Job: inside a laser marker's case, shut the laser's hot outlet and the exhaust fan into a room of their own, so that the fan can't pull air past the laser.

Origin at the case's outer rear corner, z from the bench. The 3 mm aluminium 5052 walls have their inner faces at x 3 and y 3. The floor's top is at z 13 and the lid's underside at z 118. Ledges 12 mm wide and 6 mm high run along both walls, on the floor and under the lid.

The laser fills x 65.5 to 310.5, y 19 to 219, z 13 to 83, and blows out of its rear end. The fan, 80 mm square and 25 mm deep, sits on the rear wall at y 75. A circuit board in the room reaches y 218; outside it, up to x 180, the power supplies start at y 230. A bundle of leads crosses at x 62, z 92, through a grommet for a 20 mm hole in 3 mm sheet.

The walls are lowered over the laser in assembly. 400 a year.

Two walls of the room already exist, so the baffle only adds the other two: one L of 3 mm 5052-H32, laser-cut and bent once. It is the case's alloy, so it is welded to the case walls and powder coated with them.

One leg crosses above the laser at x 97 to 100. The other runs at y 220.5 to 223.5, between the laser and the supplies. A large notch, open at the bottom, lets the case drop over the laser and leaves 1.5 mm above it and beside it. The second leg overlaps the laser's rear end by 18.5 mm, which makes that leak path long and narrow.

The sheet stands from z 13.5 to 117.5, so floor and lid close without touching it. Small corner notches clear the ledges by 1.5 mm in height and 2.5 mm sideways. The 20 mm grommet hole is in the second leg, where the leads cross.

CAD program (CadQuery, mm):

```python
"""Baffle."""

import cadquery as cq

BASE_L = 420
BASE_W = 355
BASE_H = 118
BASE_R = 10
FOOT_H = 10
SHEET = 3
PANEL_GAP = 0.5
TABLE_T = 10
LEDGE_T = 6
DECK_Z, TABLE_Z = FOOT_H + SHEET, FOOT_H + BASE_H
SOURCE_AT = (188, 119)
SOURCE = (245, 200, 70)
BAFFLE_GAP, GROMMET_AT, GROMMET_HOLE = 1.5, (62, 92), 20
BAFFLE_X, BAFFLE_Y = 100, SOURCE_AT[1] + SOURCE[1] / 2 + BAFFLE_GAP + SHEET
BAFFLE_ZS = (DECK_Z + PANEL_GAP, TABLE_Z - TABLE_T - PANEL_GAP)
NOTCH_X, NOTCH_Y, NOTCH_Z = BAFFLE_X - BASE_R - 2 * SHEET, SOURCE_AT[1] - SOURCE[1] / 2 - BAFFLE_GAP, DECK_Z + SOURCE[2] + BAFFLE_GAP  # over the source
LEDGE_NOTCH, LEDGE_NOTCH_ZS = NOTCH_Y, [(FOOT_H, DECK_Z + LEDGE_T + BAFFLE_GAP), (TABLE_Z - TABLE_T - LEDGE_T - BAFFLE_GAP, TABLE_Z)]


def box(xs, ys, zs):
    return cq.Workplane("XY", origin=(xs[0], ys[0], zs[0])).box(
        xs[1] - xs[0], ys[1] - ys[0], zs[1] - zs[0], centered=False
    )


inner_r = BASE_R - SHEET
baffle = (
    cq.Workplane("XY", origin=(0, 0, BAFFLE_ZS[0]))
    .moveTo(SHEET, BAFFLE_Y)
    .lineTo(BAFFLE_X - BASE_R, BAFFLE_Y)
    .tangentArcPoint((BASE_R, -BASE_R))
    .lineTo(BAFFLE_X, SHEET)
    .lineTo(BAFFLE_X - SHEET, SHEET)
    .lineTo(BAFFLE_X - SHEET, BAFFLE_Y - BASE_R)
    .tangentArcPoint((-inner_r, inner_r))
    .lineTo(SHEET, BAFFLE_Y - SHEET)
    .close()
    .extrude(BAFFLE_ZS[1] - BAFFLE_ZS[0])
)
baffle = baffle.cut(box((NOTCH_X, BASE_L), (NOTCH_Y, BASE_W), (0, NOTCH_Z)))
for zs in LEDGE_NOTCH_ZS:
    baffle = baffle.cut(box((0, LEDGE_NOTCH), (0, BASE_W), zs))
    baffle = baffle.cut(box((0, BASE_L), (0, LEDGE_NOTCH), zs))

grommet_hole = (
    cq.Workplane("XZ", origin=(0, BAFFLE_Y, 0))
    .moveTo(*GROMMET_AT)
    .circle(GROMMET_HOLE / 2)
    .extrude(SHEET)
)
baffle = baffle.cut(grommet_hole)

result = baffle
```
